- Job: it keeps a track wheel's ball bearing at its distance from the side plate, and gives the wheel's seal a surface to run on.
- Datum: the outer face of the bearing's inner ring, which has a 20 mm bore, its corner rounded by at least 1 mm, and a shoulder 28.6 mm across.
- The side plate's face is 50 mm away.
- It slides over a fixed axle, 19.7 mm thick here, which ends flush at the side plate. In the last millimetre before the datum the axle widens to the bearing's seat, 20.01 mm.
- On the idler wheel, the tip of an M8 screw that tensions the track pushes on the sleeve's flank, 12 mm from the side plate.
- The seal is a 25 x 47 x 7 rotary shaft seal that turns with the wheel. Its lip, 24.2 mm wide when free, runs about 2.5 mm from the datum.
- An M10 screw clamps the stack with about 18 kN.
- Mud, water and grit all round.
- 200 a year.

The seal asks for a 25 mm running surface that never rusts, since pitting would wear its lip. So the sleeve is stainless steel 304, turned from tube and passivated.

Its length is the full 50 mm from bearing to plate. One piece then does two jobs: it spaces the bearing and carries the lip. The axle itself needs no seal surface and can stay plain.

The bore is 20.1 mm, give or take 0.05 mm, which leaves a wall of 2.45 mm. It slides over the 19.7 mm axle by hand and right up to the bearing, as even at 20.05 mm it clears the 20.01 mm where the axle is widest. A bore of exactly 20 mm would stick on the axle's taper 0.03 mm short of the ring, and one of 19.9 mm would stick 0.35 mm short.

Its end then bears only on the inner ring, inside the 28.6 mm shoulder. Because of the ring's rounded corner they meet only from 22 to 24 mm across, on 72 mm² at most. If the sleeve took the whole clamping force, 18,000 N there would be 250 MPa, above the 205 MPa or so at which 304 yields. But the axle ends flush with the sleeve: once the sleeve's end has bedded in slightly, the plate rests on the axle, which carries the rest.

That works only if the sleeve stands slightly proud of the axle at first, and as drawn it may not. The bearing's inner ring can be up to 0.12 mm narrower than its nominal 14 mm. A 50 mm sleeve is then loose between ring and plate: it can turn with the seal, and water can creep round its end to the bearing. So the distance from the fitted ring to the axle's end must be measured, and the sleeve turned 0.02 to 0.05 mm longer than that.

Both outer edges have a 0.5 mm chamfer. The end is then 24 mm across, a little less than the free lip, so the sleeve enters the seal without folding it back. 304 is softer than such seals prefer. Once grit has worn a groove, the sleeve can be turned round, as both ends are alike. On the idler the tension screw may dent it, but 12 mm from one end, which is clear of the lip either way round.

The model, in CadQuery:

```python
"""Axle sleeve."""

import cadquery as cq

BEARING_SPAN = 60
FORK = 160  # between the side plates
SLEEVE_D = 25
SLEEVE_WALL = 2.45  # leaves a bore of 20.1, which clears the axle's 20.01 bearing seat
SLEEVE_EDGE = 0.5
SLEEVE_L = (FORK - BEARING_SPAN) / 2

result = (
    cq.Workplane("XY")
    .circle(SLEEVE_D / 2)
    .extrude(SLEEVE_L)
    .edges("%CIRCLE")
    .chamfer(SLEEVE_EDGE)
    .faces(">Z")
    .workplane()
    .hole(SLEEVE_D - 2 * SLEEVE_WALL)
)
```
